One control locks the swing of an angle gauge and, when open, keeps a light spring pressure on it. Heights are from the washer it bears on, along the pivot axis.

The fixed stud is M6 x 0.75 and ends at 11.5. On its end sits a stop screw with a head 8 mm across and 1.8 mm high. Around the stud, a coil spring 9.6 mm outside stands on the washer and must be 5.8 mm long when locked. The washer is 15 mm across. A cap disc, 17 mm across and 0.5 mm thick, hides the screw.

Opening must lift the control 0.5 mm, after which the stop screw must hold it captive. Fingers give 0.4 N m, for a pull of 265 N. A smaller knob, 14 mm across with its top at 8, stands 19.4 mm away. The case allows a height of 17. Oily use. We need 3,000 a year.

Oily fingers must reach 0.4 N m, so the head is 20 mm across with a knurled rim 5 mm high. Total height is 14 mm, which puts the underside of the head at 9, above the neighbouring knob. It is turned from free-cutting steel 11SMnPb30 and blackened.

The hub is 15 mm across. A room 10 mm across and 5.8 mm deep holds the spring, and the rim left round it bears on the washer. Rim and thread are cut in one chucking, so the rim seats squarely.

From the top, a recess 10 mm across goes down to 11.0, which is 0.5 mm below the stud's end. The knob therefore rises 0.5 mm, two thirds of a turn, before it meets the screw's head. Between the two recesses 5.2 mm of thread remains. A shallow seat 17.3 mm across takes the cap flush.

CAD program (FreeCAD, mm):

```python
"""Lock knob. Its hollow hub holds the drag spring, and its rim bears on the keyed washer."""

import FreeCAD as App
import Part
from FreeCAD import Vector

EDGE = 0.3    # usual chamfer
DISC_TOP = 7
ARM_T = 2
ARM_TOP = DISC_TOP + ARM_T
PIVOT_TOP = 22.5
STUD_D = 6
STOP_ROOM_D = 10
LOCK_LIFT = 0.5
WASHER_T = 2
LOCK_KNOB_D, LOCK_HUB_D, LOCK_KNOB_H, LOCK_HEAD_H = 20, 15, 14, 5
LOCK_Z = ARM_TOP + WASHER_T
DRAG_ROOM_D, DRAG_ROOM_DEPTH = 10, 5.8    # for the spring that seats the unlocked swivel with 45 N
CAP_SEAT_D = 17.3
CAP_T = 0.5


def rims(part, *circles):
    """The circular edges of the given (diameter, height)."""
    return [e for e in part.Edges if isinstance(e.Curve, Part.Circle)
            and any(abs(2 * e.Curve.Radius - d) + abs(e.Curve.Center.z - z) < 1e-4 for d, z in circles)]


def knob(head_d, head_h, hub_d, height):
    # The head's rim is knurled on the lathe and drawn plain
    hub = Part.makeCylinder(hub_d / 2, height)
    head = Part.makeCylinder(head_d / 2, head_h, Vector(0, 0, height - head_h))
    blank = hub.fuse(head).removeSplitter()
    return blank.makeChamfer(EDGE, rims(blank, (head_d, height), (head_d, height - head_h), (hub_d, 0)))


piece = knob(LOCK_KNOB_D, LOCK_HEAD_H, LOCK_HUB_D, LOCK_KNOB_H)
piece = piece.cut(Part.makeCylinder(STUD_D / 2, LOCK_KNOB_H))
piece = piece.cut(Part.makeCylinder(DRAG_ROOM_D / 2, DRAG_ROOM_DEPTH))
stop_room_depth = LOCK_Z + LOCK_KNOB_H - PIVOT_TOP + LOCK_LIFT
piece = piece.cut(Part.makeCylinder(STOP_ROOM_D / 2, stop_room_depth, Vector(0, 0, LOCK_KNOB_H - stop_room_depth)))
piece = piece.cut(Part.makeCylinder(CAP_SEAT_D / 2, CAP_T, Vector(0, 0, LOCK_KNOB_H - CAP_T)))

result = piece.removeSplitter()
Part.show(result)
```
